Roof of a robot's frame, 300 a year. Datum: the drum's axis at the plate's underside; x right as seen from the front, y rearward.

- Four posts below, M5: (±258.9, ±64.6).
- Frames below, M4 from above: (±90, −143), (−130, −46), (170, −46), (±138, 158).
- Grille pillars above, M4: (0, ±20), (0, ±110), (0, ±248), (±203.1, ±142.2).
- Air outlet: 164 × 99 mm, centred at (118, 23.5).
- Loudspeaker: 48 mm hole at (−150, 70), M3 on a 42 mm square.
- Cable: 12 mm hole at (−235, 20).

A steel arch, 100 mm wide, comes down outside with inner faces at x = ±264. Its top is 137 mm up, and its feet end 11 mm up, above the plate. It is joined 26 mm up by M4 screws from outside at y = ±26; another screw passes outward at y = 0. The arch may be pushed sideways with 100 N. A grille lies 43 mm up; the covers' inner radius is 277 mm.

The arch needs upright faces and the frame needs a flat one, so I make both from one sheet: a disc of 276 mm radius with a tab bent up at each side. Separate angles would add parts and joints.

Each tab is 80 mm wide and ends 38 mm up, below the grille. Its outer face lies at x = 264 mm. The arch is clamped flat to the tabs, so I count the whole lever to its top: half the push, 50 N at 137 mm, bends an 80 × 3 mm root to 57 MPa at most. Aluminium 5052-H32 yields at about 160 MPa, so it is enough, and keeps weight low at the top of the robot. The disc is cut away 4 mm to each side of a tab, so the bend doesn't tear.

Posts and frames are screwed from above through 5.5 and 4.5 mm holes. Pillars, loudspeaker and arch get holes for clinch nuts, because their far sides are closed in later. The outlet has 10 mm corner rounds. The plate is laser-cut, bent and powder coated.

CAD program (FreeCAD, mm):

```python
"""Top plate."""

import math
import FreeCAD as App
import Part
from FreeCAD import Vector

COVER_SPAN = 79  # half angle of the wider covers round the frame, in degrees; the roof's posts stand 3 inside their ends
GRILLE_POST_R = 248
GRILLE_POST_ANGLES = (-55, 0, 55)
GRILLE_RESTS = (20, 110)
ARCH_X = 272
BOW_N = -8
BOW_SCREW_Y = 26
BOW_SCREW_Z = 893
BOW_X = ARCH_X + BOW_N
SHEET = 2
PLATE = 3
FLANGE_HOLE = 18
PLATE_R = 276
TOP_Z = 867
POST_R, BODY_ANGLE = 266.85, COVER_SPAN - 3
TAB_W, TAB_TOP = 80, 905
CLEAR = {3: 3.4, 4: 4.5, 5: 5.5, 6: 6.6, 8: 9, 10: 11}
CLINCH_HOLE = {3: 4.2, 4: 5.4}
SMALL_GROMMET_HOLE = 12
TOP_GROMMET = (-235, 20)
BAY_Y = -125
BAY_HEAD_X = 90
CASE_DEEP = 95
COVER_Y = BAY_Y + CASE_DEEP + SHEET
COVER_HEAD_XS, OUTLET = (-130, 170), (118, 23.5, 164, 99)
SPEAKER_AT = (-150, 70)
SPEAKER_PITCH = 42
TRAY_Y = 140
TRAY_HEAD_XS = (-138, 138)


def sin(angle):
    return math.sin(math.radians(angle))


def cos(angle):
    return math.cos(math.radians(angle))


def around(radius, angle):
    """The point at that angle from straight ahead."""
    return radius * sin(angle), -radius * cos(angle)


def corners(angle):
    return angle, -angle, 180 - angle, 180 + angle


def grid(pitch, at=(0, 0)):
    """The two or four holes of a pattern."""
    return sorted({(at[0] + s * pitch[0] / 2, at[1] + t * pitch[1] / 2) for s in (-1, 1) for t in (-1, 1)})


def rounded_box(x, y, width, depth, radius):
    """A block as thick as the plate, centred on x, y, with its upright edges rounded."""
    box = Part.makeBox(width, depth, PLATE, Vector(x - width / 2, y - depth / 2, 0))
    upright = [e for e in box.Edges if abs(e.CenterOfMass.z - PLATE / 2) < 0.01]
    return box.makeFillet(radius, upright)


def bends(shape, z):
    """The edges across the strip at that height."""
    return [e for e in shape.Edges if abs(e.Length - TAB_W) < 0.01 and abs(e.CenterOfMass.z - z) < 0.01]


BODY_POSTS = [around(POST_R, a) for a in corners(BODY_ANGLE)]
TOP_HEADS = [*grid((2 * BAY_HEAD_X, 0), (0, BAY_Y - FLANGE_HOLE)), *[(x, COVER_Y - FLANGE_HOLE) for x in COVER_HEAD_XS], *[(x, TRAY_Y + FLANGE_HOLE) for x in TRAY_HEAD_XS]]
GRILLE_SCREWS = [around(GRILLE_POST_R, a + turn) for turn in (0, 180) for a in GRILLE_POST_ANGLES]
GRILLE_POSTS = [*GRILLE_SCREWS, *[(0, s * y) for y in GRILLE_RESTS for s in (-1, 1)]]
SPEAKER_SCREWS = grid((SPEAKER_PITCH, SPEAKER_PITCH), SPEAKER_AT)

# the strip with its two tabs bent up
inside, root, top = BOW_X - PLATE, BOW_X - 2 * PLATE - 3, TAB_TOP - TOP_Z
section = [(-BOW_X, top), (-BOW_X, 0), (BOW_X, 0), (BOW_X, top), (inside, top), (inside, PLATE), (-inside, PLATE), (-inside, top), (-BOW_X, top)]
strip = Part.Face(Part.makePolygon([Vector(x, -TAB_W / 2, z) for x, z in section])).extrude(Vector(0, TAB_W, 0))
strip = strip.makeFillet(PLATE, bends(strip, PLATE))
strip = strip.makeFillet(2 * PLATE, bends(strip, 0))

# the round plate, cut back beside the tabs
disc = Part.makeCylinder(PLATE_R, PLATE)
disc = disc.cut([rounded_box(x, y, 40, TAB_W + 8, 1.5) for x, y in grid((2 * (root + 20), 0))])
plate = disc.fuse(strip).removeSplitter()

# openings and holes in the plate
holes = [rounded_box(*OUTLET, 10)]
for diameter, points in ((CLEAR[5], BODY_POSTS), (CLEAR[4], TOP_HEADS), (CLINCH_HOLE[4], GRILLE_POSTS), (CLINCH_HOLE[3], SPEAKER_SCREWS),
                         (48, [SPEAKER_AT]), (SMALL_GROMMET_HOLE, [TOP_GROMMET])):
    holes += [Part.makeCylinder(diameter / 2, PLATE, Vector(x, y, 0)) for x, y in points]

# holes through both tabs
for diameter, y in ((CLEAR[4], 0), (CLINCH_HOLE[4], -BOW_SCREW_Y), (CLINCH_HOLE[4], BOW_SCREW_Y)):
    holes.append(Part.makeCylinder(diameter / 2, 2 * PLATE_R, Vector(-PLATE_R, y, BOW_SCREW_Z - TOP_Z), Vector(1, 0, 0)))

result = plate.cut(holes)
Part.show(result)
```
